- Joins the two leg plates of a swinging robot at the foot and closes the foot's front.
- The leg plates' inner faces are 48 mm apart. Datum: their front edges, and the foot's middle height, 229 mm below the hip.
- Two cross rods with M2.5 end screws run from side to side, 5.5 mm behind the datum, 8 mm above and below the middle. They end 1 mm short of each leg plate.
- A toggle switch with a 6 mm threaded bushing goes out through the left leg, 12.5 mm behind the datum at middle height.
- A terminal block begins 14.5 mm above the middle; the toes end 27 mm below it.
- Leads need access from behind.
- Weight here loads the hip most. Forces are a few newtons at the switch.
- One a year.

Weight at the far end of the leg costs hip torque, so I fold one sheet into an open tray: 1 mm 5052, which bends without cracking, at about 8 g.

The front is 48 x 26 mm and fits between the legs with its top 1.5 mm under the terminal block. Two side tabs, 20 mm deep, lie flat on the leg plates. They carry the rods' 2.7 mm holes and the switch's 6.2 mm hole, so the screws that hold the rods hold the tray too. Both tabs have the same holes. An instep 25 mm deep and a sole 8 mm deep fold back as well and stiffen the front; the back stays open for the leads.

Front and instep are perforated with fourteen 4 mm holes each, cut in the same laser run. The bends have a 1 mm inside radius.

The model, in CadQuery:

```python
"""Foot plate. The perforated front is the base, with y down; instep, sole and two side tabs fold back."""

import math
import cadquery as cq

PLATE_T = 2.5
LIMB_OUT = 26.5
LEG_W = 28
LIMB_IN = LIMB_OUT - PLATE_T
CLEAR = {2: 2.2, 2.5: 2.7, 3: 3.4}
SCREW = 2.5
PANEL_T = 1
FOOT_Z, FOOT_H, FOOT_DEPTH, FOOT_SOLE, FOOT_TAB = -229, 26, 25, 8, 20
FOOT_RODS = [(-8.5, FOOT_Z + 8), (-8.5, FOOT_Z - 8)]
MESH_HOLE, MESH_PITCH, MESH_ROW = 4, 8, 6.9
SWITCH_Y = -1.5
SWITCH_HOLE = 6.2


def fold(way, reach, t, width, height, *holes):
    """Folds a flange up from the base toward way (degrees from +x), with an inside radius of one thickness; reach is its outer face. Holes are groups of (diameter, places)."""
    c = math.cos(math.radians(45))
    bend = (
        cq.Workplane("XZ", origin=(reach, width / 2, 0))
        .moveTo(-2 * t, 0)
        .threePointArc((-2 * t + 2 * t * c, 2 * t - 2 * t * c), (0, 2 * t))
        .lineTo(-t, 2 * t)
        .threePointArc((-2 * t + t * c, 2 * t - t * c), (-2 * t, t))
        .close()
        .extrude(width)
    )
    outer = cq.Workplane("YZ", origin=(reach, 0, 0))
    flat = lip(outer, width, height, t)
    for d, places in holes:
        flat = flat.cut(outer.pushPoints(places).circle(d / 2).extrude(-t))
    return bend.union(flat).rotate((0, 0, 0), (0, 0, 1), way)


def lip(outer, width, height, t, corner=1):
    """The flat of a flange, from the end of its bend to its rounded edge."""
    return (
        outer.center(0, height / 2 + t)
        .rect(width, height - 2 * t)
        .extrude(-t)
        .edges("|X and >Z")
        .fillet(corner)
    )


def tray_base(w, h, t):
    """The flat base of a tray, w by h over its flanges."""
    return cq.Workplane("XY").box(w - 4 * t, h - 4 * t, t, centered=(True, True, False))


def mesh(middle):
    """Three staggered rows of holes."""
    return (MESH_HOLE, [((k - (4 - row % 2) / 2) * MESH_PITCH, middle + (row - 1) * MESH_ROW) for row in range(3) for k in range(5 - row % 2)])


t, w, h = PANEL_T, 2 * LIMB_IN, FOOT_H
d, places = mesh(0)
foot = tray_base(w, h, t).cut(cq.Workplane("XY").pushPoints(places).circle(d / 2).extrude(t))
foot = foot.union(fold(270, h / 2, t, w - 4 * t, FOOT_DEPTH, mesh(FOOT_DEPTH / 2 + t / 2)))
foot = foot.union(fold(90, h / 2, t, w - 4 * t, FOOT_SOLE))
holes = [(CLEAR[SCREW], [(z - FOOT_Z, y + LEG_W / 2) for y, z in FOOT_RODS]), (SWITCH_HOLE, [(0, SWITCH_Y + LEG_W / 2)])]
for way in (0, 180):
    foot = foot.union(fold(way, w / 2, t, h - 4 * t, FOOT_TAB, *holes))

result = foot
```
